The same small push key is used three times in a car radio, which makes 300,000 a year. Its opening is a square with bowed sides, 11.5 mm across the middle, with corners 6.8 mm from the centre before rounding. Taking the panel's face as z = 0, the material round the opening ends at z -1.5 behind. In front it stands at z 1.0 in two of the places and at 0 in the third. A tact switch has its button at z -2.0, moves 0.25 mm at 2.6 N and returns the key. When the panel shuts, a wall comes to z 3.0. The key is put in from behind and must stay in when the board is off. A thumb may press with 25 N.

One shape has to suit all three places, so the highest surround sets the height. The top is at z 1.4: that is 0.4 mm above the surround at z 1.0 and still 0.15 mm above it when pressed, and it leaves 1.6 mm to the wall of the shut unit.

The outline follows the opening at 11 mm, with 0.25 mm of gap all round, so the key cannot turn round, though it can sit up to 10 degrees askew. Behind, a flange of 13.4 mm, 1 mm thick, stops it from coming out in front, with 0.3 mm of play so that it rests on the switch. With the board off, nothing holds it from behind: the panel must then lie on its face, or the key drops out. So as drawn, the key misses the need to stay in. Before the moulds are made, each opening must get two ribs behind it, 4 mm long and 0.7 mm thick, on opposite sides and 0.3 mm clear of the flange. Once the key is in, their edges are pressed over it hot by 1 mm, at z -3.3. They then lap the flange by 0.7 mm, or by 0.45 mm when the key sits to one side, and leave 0.5 mm behind it for the 0.25 mm of travel.

I mould it in polycarbonate for toughness. The inside is cored to leave walls of about 1.1 mm and a 1.2 mm face, which avoids sink marks round the edge of the visible side. The stem that reaches the button is a cross, 2.2 mm wide, of two ribs 0.6 mm thick, which is half the face. A solid stem of that width would be nearly twice as thick as the face, and would leave a sink mark in the middle of the key. With draft, the tip of the cross carries 25 / 1.9 = 13 MPa in a hard press, which polycarbonate bears easily. The sides have draft, the top edge is rounded by 0.6 mm, and the gate is on the flange.

The part in CadQuery (millimetres):

```python
"""Push key. z = 0 is the panel's face, and z points out of it."""

from math import cos, radians, sin
import cadquery as cq


def polar(r, angle):
    return (r * cos(radians(angle)), r * sin(radians(angle)))


DRAFT = 1
KEY_PLAY = 0.3
WALL = 1.5
PAD_PROUD = 1
KEY = 11
BOARD_Z = -6.3
SWITCH_H = 4.3
FLANGE_Z = -WALL - KEY_PLAY


def cushion(size):
    """The keys' outline: a square with bowed sides and round corners."""
    sketch = cq.Sketch()
    for a in range(0, 360, 90):
        sketch = sketch.arc(polar(0.59 * size, a - 45), polar(size / 2, a), polar(0.59 * size, a + 45))
    return sketch.assemble().vertices().fillet(0.27 * size).reset()


def drafted(plan, z0, z1):
    """A prism of the plan that narrows from z0 up to z1."""
    return cq.Workplane("XY", origin=(0, 0, z0)).placeSketch(plan).extrude(z1 - z0, taper=DRAFT)


def cross(width, thick, z, height):
    """A cross of two ribs that stands on the level z."""
    ribs = [cq.Workplane("XY", origin=(0, 0, z)).rect(*size).extrude(height, taper=DRAFT) for size in ((width, thick), (thick, width))]
    return ribs[0].union(ribs[1])


top = PAD_PROUD + 0.4
flange = cq.Workplane("XY", origin=(0, 0, FLANGE_Z)).placeSketch(cushion(KEY + 2.4)).extrude(-1)

result = (
    drafted(cushion(KEY), FLANGE_Z, top)
    .faces(">Z").edges().fillet(0.6)
    .union(flange)
    .cut(drafted(cushion(KEY - 2.2), FLANGE_Z - 1, top - 1.2))
    .union(cross(2.2, 0.6, top - 1.2, BOARD_Z + SWITCH_H - top + 1.2))  # ribs half as thick as the face leave no sink mark
)
```
